Cooling air must not escape through the lower front of a rover's computer crate, and people need to reach the wiring behind without disturbing the cable entries beside the opening. Measured from the crate's centre line and the joint under the fan panel, the opening runs from a cable panel's edge at x = −70.5 mm to a side wall's inner face at x = 216 mm, and down to a floor sheet at −103.5 mm. M4 holes wait in the side wall at −30 and −92 mm, 15 mm behind the front plane, and M4 threads in a bar behind the joint at x = −60 and 190 mm, 9 mm down; the air presses with about 50 Pa, and one panel is needed a year.

At 50 Pa the air pushes with only 1.5 N on the whole panel, so four screws and a thin sheet are enough. I use 2 mm aluminium 5052-H32, laser-cut to 101.7 mm high and folded once.

The single lip, 25 mm deep at the side wall, takes two screws and stiffens that end. The other two screws hold the top edge to the bar. The bottom and the edge beside the cable panel stay free, with gaps of 0.3 and 1 mm. These leak a little air but let the panel lift straight out once the screws are off, with every cable still in place. The two side screws have lock nuts inside, so the crate's top must come off first to hold them.

A second lip at the free edge would run into the bar, which reaches 15 mm below the joint, and add a bend for nothing. The panel has no other openings and is anodised.

CAD program (build123d, mm):

```python
"""Blank wall. The middle of the 3 mm joint under the fan panel is at z = 116, and the front plane at y = -182, with y running into the crate."""

from collections import namedtuple
from build123d import *

X, Y, Z = Vector(1, 0, 0), Vector(0, 1, 0), Vector(0, 0, 1)
CLEARANCE = {2.5: 2.9, 3: 3.4, 4: 4.5, 5: 5.5, 6: 6.6, 8: 9, 10: 11}  # ISO 273, medium
BUTTON = "ISO7380"
SUNK = "ISO10642"
FITTED = "ISO7379"
Screws = namedtuple("Screws", "kind d length grip spots nuts", defaults=[False])  # grip: what lies between head and thread


def facing(way, *points):
    """Places on a face that looks that way."""
    return [Plane(point, z_dir=way).location for point in points]


def both(*values):
    return [sign * value for value in values for sign in (-1, 1)]


def row(count, step, middle=0):
    return [middle + step * (k - (count - 1) / 2) for k in range(count)]


RACK_PLATE_T = 3
MAT_T = 8
CRATE_W = 432
CRATE_FROM = -182
CRATE_SIDE_T = 2
CRATE_SHEET_T = 1.5
CRATE_FOOT = RACK_PLATE_T + MAT_T
CRATE_FACE = CRATE_W / 2 + CRATE_SIDE_T
FAN_WALL_T = 2
FAN_WALL_LIP = 24
WALL_SEAM = 116
WALL_GAP = 3
LOWER_SEAM, LOWER_GAP = -70, 1  # the joint between this panel and the cable panel: its middle and its width
SEAM_SCREWS = Screws(BUTTON, 4, 8, FAN_WALL_T, facing(-Y, *[(x, CRATE_FROM, WALL_SEAM + z) for x in both(190) + row(2, 20, LOWER_SEAM) for z in both(9)]))
FAN_WALL_SCREWS = Screws(BUTTON, 4, 10, CRATE_SIDE_T + FAN_WALL_T, [spot for way in both(1) for spot in facing(X * way, *[(way * CRATE_FACE, CRATE_FROM + 15, z) for z in (24, 86, 172, 320)])], True)
DOWN = (Align.CENTER, Align.CENTER, Align.MAX)


def drill(d, spots, depth):
    with Locations(*spots):
        Cylinder(d / 2, depth, align=DOWN, mode=Mode.SUBTRACT)


def clearance_holes(*sets):
    for screws in sets:
        drill(screws.d + 2 if screws.kind == FITTED else CLEARANCE[screws.d], screws.spots, screws.grip)
        if screws.kind == SUNK:
            with Locations(*screws.spots):
                Cone(screws.d / 2, 1.12 * screws.d, 0.62 * screws.d, align=DOWN, mode=Mode.SUBTRACT)


def bent(line, t, plane, radius=None):
    """The section of a sheet of thickness t along its middle line, with inside radius t unless given."""
    points, radius = [Vector(*p) for p in line], radius or t
    normals = [Z.cross(b - a).normalized() for a, b in zip(points, points[1:])]
    mitres = [(a + b) / (1 + a.dot(b)) for a, b in zip(normals[:1] + normals, normals + normals[-1:])]
    left, right = ([p + m * way * t / 2 for p, m in zip(points, mitres)] for way in (1, -1))
    with BuildSketch(plane) as section:
        Polygon(*[(p.X, p.Y) for p in right + left[::-1]], align=None)
        for k in range(1, len(points) - 1):
            inner, outer = (left[k], right[k]) if normals[k - 1].cross(normals[k]).Z > 0 else (right[k], left[k])
            fillet(section.vertices().sort_by_distance(inner)[0], radius)
            fillet(section.vertices().sort_by_distance(outer)[0], radius + t)
    return section.sketch


def wall_panel(low, high):
    x, y = (CRATE_W - FAN_WALL_T) / 2, CRATE_FROM + FAN_WALL_T / 2
    extrude(bent([(-x, y + FAN_WALL_LIP), (-x, y), (x, y), (x, y + FAN_WALL_LIP)], FAN_WALL_T, Plane.XY.offset(low)), amount=high - low, dir=Z)
    clearance_holes(FAN_WALL_SCREWS, SEAM_SCREWS)


def lower_panel(way):
    """What lies on that side of the lower seam."""
    wall_panel(CRATE_FOOT + CRATE_SHEET_T + 0.3, WALL_SEAM - WALL_GAP / 2)
    split(bisect_by=Plane((LOWER_SEAM + way * LOWER_GAP / 2, 0, 0), z_dir=X * way))


with BuildPart() as wall:
    lower_panel(1)

result = wall.part
```
